Each pair of track wheels on a small crawler runs on a fixed axle. This piece holds the axle in the frame and keeps the two wheels apart. The datum is the middle of the frame, and the piece lies across it.

- It is carried either by a 40 mm square steel tube or by two steel plates with outer faces 21.5 mm from the middle. Their cross holes are made to suit, and the joint is permanent.
- A 20 mm axle passes through.
- The inner rings of ball bearings seat against its ends, 31 mm to each side. The rings are 20 mm in bore and 27 mm outside; their seals must not be touched.
- A lock nut on each end of the axle, tightened to 50 N m, clamps rings and piece together.
- Wet mud.
- 400 a year.

Its main load is the clamping of the nuts: 50 N m on an M20 thread gives about 50 / (0.2 x 0.020) = 12.5 kN. The piece is a plain bush turned from S235, which can be welded into the frame.

The outside diameter is 24.8 mm. That stays inside the 27 mm ring, clear of the seal, and enters a 25 mm hole. The bore of 20.5 mm lets the axle through after the slight distortion of welding. The wall is then 2.15 mm. At the end faces, inside the 0.3 mm chamfers, 110 mm² remain, so the clamping stress is 113 MPa.

The length is 62 mm, from ring to ring, with both ends square to the bore because they set the bearings' alignment. Ends and bore are masked when the frame is coated: paint under a ring would creep and let the nut lose its grip.

The model, in build123d:

```python
"""Axle sleeve, along z from one end at z = 0; the middle of the frame lies at z = 31."""

from build123d import *

DISC_U = 28
DISC_LIP = 3
SLEEVE_D = 24.8
SLEEVE_BORE = 20.5
SLEEVE_HALF = DISC_U + DISC_LIP
SLEEVE_EDGE = 0.3


def outline(corners):
    """A face through corners (x, y) or (x, y, radius)."""
    with BuildSketch() as sketch:
        Polygon(*[c[:2] for c in corners], align=None)
        for c in corners:
            if len(c) > 2:
                fillet(sketch.vertices().sort_by_distance((c[0], c[1], 0))[0], c[2])
    face = sketch.sketch.face()
    return face if face.normal_at().Z > 0 else -face


def bush_profile(d, bore, length, c):
    return [(bore / 2 + c, 0), (d / 2 - c, 0), (d / 2, c), (d / 2, length - c), (d / 2 - c, length), (bore / 2 + c, length), (bore / 2, length - c), (bore / 2, c)]


profile = bush_profile(SLEEVE_D, SLEEVE_BORE, 2 * SLEEVE_HALF, SLEEVE_EDGE)

with BuildPart() as body:
    revolve(Plane.XZ * outline(profile), Axis.Z)

result = body.part
```
